- Tray under the battery of a rail robot, on the flat roof of a cast box.
- Datum: roof surface, under the battery's middle; x runs along the battery.
- Battery: 370 x 90 x 100 mm, 6.5 kg. It rests on two 24 mm wide foam pads at x = ±140, with its underside 7 mm above the roof.
- It must slide out at +x. A removable stop there needs the roof clear from x = 181.
- At -x the tray itself must stop the battery. The battery's plugs on that end start 59 mm above the roof.
- Four M5 posts for the hold-down straps screw into the roof at x = ±140, y = ±54.
- Worst load: 166 N along x, when the robot hits its end damper.
- Sheltered, but damp. 80 a year.

One fold does the job: a flat floor for the pads and an upright lip against the battery's end. It is laser cut and folded from 2 mm 5052, which bends without cracking and needs no coating here.

The lip is 25 mm high, so it overlaps the battery by 18 mm and stays well below the plugs. Even if all 166 N acted on its upper edge, the fold would see 166 x 23 = 3.8 N m. On a strip 120 x 2 mm that is 48 MPa, about a quarter of the yield.

The floor is 120 mm wide, enough to take the strap posts at y = ±54. They pass through 5.5 mm holes and clamp the tray to the roof, so it needs no screws of its own. The +x end is left open and ends at 181 mm, clear of the separate stop.

The model, in build123d:

```python
"""Battery cradle. Open at +x, where the battery slides out once its stop is off and its straps are slack."""

import math
from build123d import *

CLEAR = {3: 3.4, 4: 4.5, 5: 5.5, 6: 6.6, 8: 9, 10: 11, 12: 14}
CENTRE = [(0, 0)]


def four(x, y):
    return [(-x, -y), (x, -y), (x, y), (-x, y)]


BATTERY_L = 370
CRADLE_T = 2
CRADLE_W = 120
CRADLE_LIP = 25
STRAP_X = 140
STRAP_REACH = 54
CHOCK_SLOT = 4


def disc(d, z0, z1, spots=CENTRE, on=Plane.XY, mode=Mode.ADD):
    with Locations(*[on.location * Pos(x, y, (z0 + z1) / 2) for x, y in spots]):
        Cylinder(d / 2, abs(z1 - z0), mode=mode)


def hole(d, z0, z1, spots=CENTRE, on=Plane.XY):
    disc(d, z0, z1, spots, on, Mode.SUBTRACT)


def corner(a, b, c, r):
    """Start, middle and end of the arc that rounds the corner b."""
    u, v = (a - b).normalized(), (c - b).normalized()
    half = math.radians(u.get_angle(v)) / 2
    return b + u * (r / math.tan(half)), b + (u + v).normalized() * (r / math.sin(half) - r), b + v * (r / math.tan(half))


def outline(points, on=Plane.XY):
    """A sketch through (x, y) points; a third number rounds that corner."""
    at = [Vector(*p[:2]) for p in points]
    arcs = [corner(at[k - 1], at[k], at[(k + 1) % len(at)], p[2]) if len(p) > 2 and p[2] else (at[k],) for k, p in enumerate(points)]
    edges = []
    for arc, following in zip(arcs, arcs[1:] + arcs[:1]):
        if len(arc) == 3:
            edges.append(Edge.make_three_point_arc(*arc))
        if (following[0] - arc[-1]).length > 1e-6:
            edges.append(Edge.make_line(arc[-1], following[0]))
    flat = Face(Wire(edges))
    return on * (flat if flat.normal_at().Z > 0 else -flat)


def strip(points, t, r, on):
    """The edge view of a bent strip, from the line through the middle of its thickness."""
    at = [Vector(*p) for p in points]
    normals = [Vector(a.Y - b.Y, b.X - a.X).normalized() for a, b in zip(at, at[1:])]
    sides = []
    for side in (1, -1):
        row = []
        for p, n, m in zip(at, normals[:1] + normals, normals + normals[-1:]):
            q, turn = p + (n + m) * (side * t / 2 / (1 + n.dot(m))), n.cross(m).Z * side
            row.append((q.X, q.Y, 0 if abs(turn) < 1e-9 else r if turn > 0 else r + t))
        sides.append(row)
    return outline(sides[0] + sides[1][::-1], on)


x, z = BATTERY_L / 2, CRADLE_T / 2
with BuildPart() as cradle:
    extrude(strip([(-x - z, CRADLE_LIP), (-x - z, z), (x - CHOCK_SLOT, z)], CRADLE_T, CRADLE_T, Plane.XZ), CRADLE_W / 2, both=True)
    hole(CLEAR[5], 0, CRADLE_T, four(STRAP_X, STRAP_REACH))

result = cradle.part
```
